A robot's column turns slightly more than a full circle. A lug under it must pass a stop in the base once, then be halted by it, in both directions. Heights are from the stop's pivot pin.

- Pin: 20 mm, between cheeks 42 mm apart.
- Lug: 30 mm wide, lower edge 170 mm up, 300 mm from the column's axis. Halt its centre 27 to 37 mm past the pin.
- Two anvil faces lean outward 23.5° from upright. Each is 61 mm from the pin's axis, square to the face, and ends 112 mm up.
- A rubber buffer, 64 × 40 × 36 mm high, must land flat on each anvil. It takes two M8 screws 34 mm apart.
- The lug pushes with 27 kN at the drive's peak. A buffer can pass on 90 kN in an overrun.
- Ceiling: 255 mm up.
- Indoors, some dust. 400 a year.

The stop is a straight bar with round ends, flame cut from 40 mm S355 plate, which leaves 1 mm beside each cheek. It is 50 mm wide: half of that plus the 36 mm buffer makes the 61 mm to the anvil, so the buffer lands flat. Leaning, its flank halts the lug's centre about 30 mm past the pin. The tip reaches 220 mm, under the ceiling.

The buffers sit 110 mm up, where they land wholly below the anvil's top. At peak torque the flank takes 27 / cos 23.5° = 29 kN at 175 mm, so the buffer carries 29 × 175 / 110 = 46 kN. Bending is about 1.5 kN·m at the lower screw holes. Over 13,500 mm³ that is 110 MPa, and about 220 MPa at 90 kN, below the plate's yield.

The M8 threads are 15 mm deep from each side and do not meet. The pivot hole is 20.5 mm, so the bar swings freely.

CAD program (FreeCAD, mm):

```python
"""Trailing stop, drawn lying flat: z is the pivot pin's axis, y runs up the bar from it, and z = 0 is one face of the plate."""

import FreeCAD as App
import Part
from FreeCAD import Vector

PITCH = {3: 0.5, 4: 0.7, 5: 0.8, 6: 1, 8: 1.25, 10: 1.5, 12: 1.75, 16: 2, 20: 2.5, 24: 3}
ROCKER_LONG = 195
ROCKER_WIDE = 50
ROCKER_THICK = 40
ROCKER_PIN = 20
ROCKER_BUFFER = 110
BUFFER_SPOTS = (-17, 17)


def pilot_depth(thread, depth):
    """How deep a blind tapped hole is drilled."""
    return depth + 3 * PITCH[thread]


def tapped(point, inward, thread, depth):
    """The cutters for a blind tapped hole: thread, pilot and drill point."""
    r = (thread - PITCH[thread]) / 2
    deep = pilot_depth(thread, depth)
    start = point - inward
    return [
        Part.makeCylinder(thread / 2, depth + 1, start, inward),
        Part.makeCylinder(r, deep + 1, start, inward),
        Part.makeCone(r, 0, 0.6 * r, point + inward * deep, inward),
    ]


def buffer_holes(side):
    cutters = []
    for spot in BUFFER_SPOTS:
        point = Vector(side * ROCKER_WIDE / 2, ROCKER_BUFFER + spot, ROCKER_THICK / 2)
        cutters += tapped(point, Vector(-side, 0, 0), 8, 15)
    return cutters


def rocker_outline():
    r = ROCKER_WIDE / 2
    low_left, low_right = Vector(-r, 0, 0), Vector(r, 0, 0)
    top_left, top_right = Vector(-r, ROCKER_LONG, 0), Vector(r, ROCKER_LONG, 0)
    return Part.Wire([
        Part.Arc(low_left, Vector(0, -r, 0), low_right).toShape(),
        Part.LineSegment(low_right, top_right).toShape(),
        Part.Arc(top_right, Vector(0, ROCKER_LONG + r, 0), top_left).toShape(),
        Part.LineSegment(top_left, low_left).toShape(),
    ])


rocker = Part.Face(rocker_outline()).extrude(Vector(0, 0, ROCKER_THICK))
pivot = Part.makeCylinder((ROCKER_PIN + 0.5) / 2, ROCKER_THICK + 2, Vector(0, 0, -1))

for cutter in [pivot] + buffer_holes(1) + buffer_holes(-1):
    rocker = rocker.cut(cutter)

result = rocker
Part.show(result)
```
